- Carries an upright optic holder in front of a moving gantry bridge and lets it be set fore and aft by at least 8 mm.
- Datum: centre line of the bridge plate, on its top face; y runs to the rear.
- Bridge plate: 60 mm deep, so its front edge is at y = −30. Two M4 threads at y = −15 and 10, on the part's own centre line.
- Holder: its foot is 29 × 6 mm, centred at y = −50, 0.5 mm left of the line, turned 45° so that its long side runs from left rear to right front. Two M3 threads in the foot, 8 mm each side of its centre.
- The holder with its optic weighs under 0.1 kg and is braked at 3 m/s².
- Screw heads should not stand above the top face.
- 60 a year, indoors.

Load is negligible here: 0.1 kg at 3 m/s² is 0.3 N. Setting and access shape the part.

One long slot takes both M4 screws. Its end centres are at y = −20 and 15, 5 mm beyond each screw, so the base slides 10 mm in all and cannot turn. The slot is stepped: 8 mm wide and 4.3 mm deep for the 4 mm heads, then 4.5 mm through. That leaves 3.7 mm under the heads in a thickness of 8 mm.

The holder is screwed from below. Its countersunk holes lie in the part that overhangs the bridge plate, so the base sits flat on the plate. At 45° the foot spans 24.7 mm, and the 26 mm width just supports it.

It is milled from 6061 bar: outline and stepped slot from above, countersinks from below.

The model, in OpenSCAD:

```openscad
// Bracket base.

$fn = 96;

CLEAR_3 = 3.4;
CLEAR_4 = 4.5;
SINK_3 = 6.72;  // ISO 10642 heads

BASE_W = 26;
BASE_Y = [-64, 22];
BASE_T = 8;
BASE_SLOT = [-20, 15];
BASE_RECESS = [8, 4.3];
POST_AT = [-0.5, -50];
POST_TURN = -45;
POST_FOOT = 8;

eps = 0.01;

// A slot along y, cut down from the top of the base
module slot(width, deep) {
    translate([0, 0, BASE_T - deep])
        linear_extrude(deep + eps)
            hull()
                for (y = BASE_SLOT)
                    translate([0, y]) circle(d = width);
}

// A through hole with a 90 degree countersink at the bottom
module sunk_hole(d, sink, depth) {
    r = d / 2;
    rotate_extrude()
        polygon([
            [0, -eps],
            [sink / 2 + eps, -eps],
            [r, sink / 2 - r],
            [r, depth + eps],
            [0, depth + eps]
        ]);
}

difference() {
    translate([-BASE_W / 2, BASE_Y[0], 0])
        cube([BASE_W, BASE_Y[1] - BASE_Y[0], BASE_T]);

    slot(BASE_RECESS[0], BASE_RECESS[1]);
    slot(CLEAR_4, BASE_T + eps);

    translate(POST_AT)
        rotate(POST_TURN)
            for (side = [-1, 1])
                translate([side * POST_FOOT, 0, 0])
                    sunk_hole(CLEAR_3, SINK_3, BASE_T);
}
```
